This plate carries everything on a racing quadcopter; 3,000 are needed a year. From the frame's centre, x forward and y left in mm, the motor axes stand at (±76, ±76), each motor 28 across and held by four M3 screws 8 from its axis along x and y. Each motor's shaft is retained by a small screw under a 5 mm washer, which must be reachable from below. Roof posts take M3 screws at (27.5, ±21.5), (-25, ±21.5) and (-37, ±14), and the circuit boards take four on a 30.5 square. Two camera plates, 1.5 thick, stand at y ±14.25 on feet 10 long and 3 deep, from x 28 to 38. A 170 g battery lies against the underside, held by a 20 mm strap round the middle, and no screw may press into it. Each motor pulls up with 12.5 N, and the craft often hits gates.

Four motors pulling upward make this a bending problem, so arms and body are one piece with no joint at the roots. It is routed from 4 mm phenolic laminate, the sheet in stock. The arms are 11 mm wide, and 69 mm out from their full-width root 12.5 N gives about 30 MPa, against roughly 100. Hard crashes will still break an arm.

The body is 36.5 mm wide, with 20.9 mm between the arm roots for the strap. All ten screw holes in the body are countersunk to 6.8 mm from below, so heads lie flush under the battery. Each motor pad reaches 15.7 mm past the axis, beyond the motor's 14 mm radius, and so takes a knock along the arm before the motor does. A 7 mm hole on each motor axis passes the washer and a driver. The camera slots are 1.7 mm wide and 11.1 mm long, so that their round ends clear the feet's square corners.

CAD program (FreeCAD, mm):

```python
"""Base plate."""

import math
import FreeCAD as App
import Part
from FreeCAD import Vector

DIAGONAL = 215
ARM_R = DIAGONAL / 2
ARM_W = 11
BASE_T = 4
PLATE_T = 1.5
BODY_W = 36.5  # a 20 mm battery strap goes round it between the arms, and straight across under the stack
GUARD = [(-16, ARM_W / 2), (-10, 7.3), (-2, 13.5), (13, 8.2), (11, 5.6), (16, 0)]  # half a motor pad, along and across its arm
NOSE = [(54.5, 0), (46, 10.5), (53.5, 15), (31, 23.2)]
TAIL = [(-31, 23.2), (-39.5, 18), (-42, 13), (-37, 6), (-37, 0)]
BASE_INNER_R = 1.5
BASE_TIP_R, BASE_CHAMFER = 0.8, 0.6
M3_CLEAR = 3.2
M3_SINK = 6.8
SHAFT_RELIEF = 7
POST_FRONT, POST_MID, POST_REAR = (27.5, 21.5), (-25, 21.5), (-37, 14)
CHEEK_Y = 13.5  # inner face
FOOT_TABS = [(28, 38)]
TAB_SLOT_W = 1.7
MOUNT_R = 8
ROTORS = [  # name, bearing of its arm, hand (1: anticlockwise), bearing of its first blade
    ("front right", -45, 1, 17),
    ("front left", 45, -1, 39),
    ("rear left", 135, 1, 76),
    ("rear right", -135, -1, -134),
]
STACK_PITCH = 30.5


def polar(radius, angle):
    return radius * math.cos(math.radians(angle)), radius * math.sin(math.radians(angle))


def both_sides(*points):
    return [(x, side * y) for x, y in points for side in (1, -1)]


def mirrored(half):
    """The whole outline from its half on +Y."""
    return half + [(x, -y) for x, y in reversed(half) if y]


def on_arm(bearing, along, across=0):
    (x, y), (u, v) = polar(along, bearing), polar(across, bearing + 90)
    return x + u, y + v


def rounded(points, inner, outer):
    """A polygon whose inside corners have the cutter's room and whose points are broken."""
    sense = sum(a[0] * b[1] - b[0] * a[1] for a, b in zip(points, points[1:] + points[:1]))
    corners = []
    for a, b, c in zip(points[-1:] + points, points, points[1:] + points[:1]):
        turn = (b[0] - a[0]) * (c[1] - b[1]) - (b[1] - a[1]) * (c[0] - b[0])
        radius = outer if sense * turn > 0 else inner
        corner = Vector(b[0], b[1], 0)
        back = (Vector(a[0], a[1], 0) - corner).normalize()
        ahead = (Vector(c[0], c[1], 0) - corner).normalize()
        half_angle = back.getAngle(ahead) / 2
        setback = radius / math.tan(half_angle)
        middle = (back + ahead).normalize() * (radius / math.sin(half_angle) - radius)
        corners.append((corner + back * setback, corner + middle, corner + ahead * setback))
    edges = []
    for corner, following in zip(corners, corners[1:] + corners[:1]):
        edges.append(Part.Arc(*corner).toShape())
        edges.append(Part.LineSegment(corner[2], following[0]).toShape())
    return Part.Face(Part.Wire(edges))


def slot(x, y, length, width):
    """A round-ended slot along X, centred on (x, y)."""
    r, h = width / 2, (length - width) / 2
    a, b = Vector(x - h, y - r, 0), Vector(x + h, y - r, 0)
    c, d = Vector(x + h, y + r, 0), Vector(x - h, y + r, 0)
    return Part.Face(Part.Wire([
        Part.LineSegment(a, b).toShape(),
        Part.Arc(b, Vector(x + h + r, y, 0), c).toShape(),
        Part.LineSegment(c, d).toShape(),
        Part.Arc(d, Vector(x - h - r, y, 0), a).toShape(),
    ]))


STANDOFF_PLACES = both_sides(POST_FRONT, POST_MID, POST_REAR)
STACK_PLACES = both_sides((STACK_PITCH / 2, STACK_PITCH / 2), (-STACK_PITCH / 2, STACK_PITCH / 2))
SUNK_PLACES = STANDOFF_PLACES + STACK_PLACES
MOTOR_PLACES = [polar(ARM_R, bearing) for _, bearing, _, _ in ROTORS]
MOUNT_PLACES = [(x + u, y + v) for x, y in MOTOR_PLACES for u, v in (polar(MOUNT_R, 90 * k) for k in range(4))]
TAB_Y = CHEEK_Y + PLATE_T / 2


def tab_slot_length(tab):
    return tab[1] - tab[0] + TAB_SLOT_W - 0.6


arm = [(ARM_R + u, v) for u, v in mirrored(GUARD)]
root = BODY_W / 2 - ARM_W / 2 * math.sqrt(2)
front, rear = ([on_arm(bearing, u, -v) for u, v in arm] for bearing in (45, 135))
nose, tail = (NOSE[-1][0], NOSE[-1][0] - (BODY_W / 2 - root)), (TAIL[0][0], -TAIL[0][0] - (BODY_W / 2 - root))
half = NOSE[:-1] + [nose] + front + [(root, BODY_W / 2), (-root, BODY_W / 2)] + rear + [tail] + TAIL[1:-1]

up = Vector(0, 0, BASE_T)
plate = rounded(mirrored(half), BASE_INNER_R, BASE_TIP_R).extrude(up)
top_edges = [e for e in plate.Edges if e.BoundBox.ZMin > BASE_T - 0.01]
plate = plate.makeChamfer(BASE_CHAMFER, top_edges)

cutters = []
for tab in FOOT_TABS:
    for x, y in both_sides((sum(tab) / 2, TAB_Y)):
        cutters.append(slot(x, y, tab_slot_length(tab), TAB_SLOT_W).extrude(up))
for x, y in SUNK_PLACES:
    # 90 degree countersink, open at the underside
    cutters.append(Part.makeCone(M3_SINK / 2, M3_CLEAR / 2, (M3_SINK - M3_CLEAR) / 2, Vector(x, y, 0)))
for x, y in SUNK_PLACES + MOUNT_PLACES:
    cutters.append(Part.makeCylinder(M3_CLEAR / 2, BASE_T, Vector(x, y, 0)))
for x, y in MOTOR_PLACES:
    cutters.append(Part.makeCylinder(SHAFT_RELIEF / 2, BASE_T, Vector(x, y, 0)))

result = plate.cut(cutters)
Part.show(result)
```
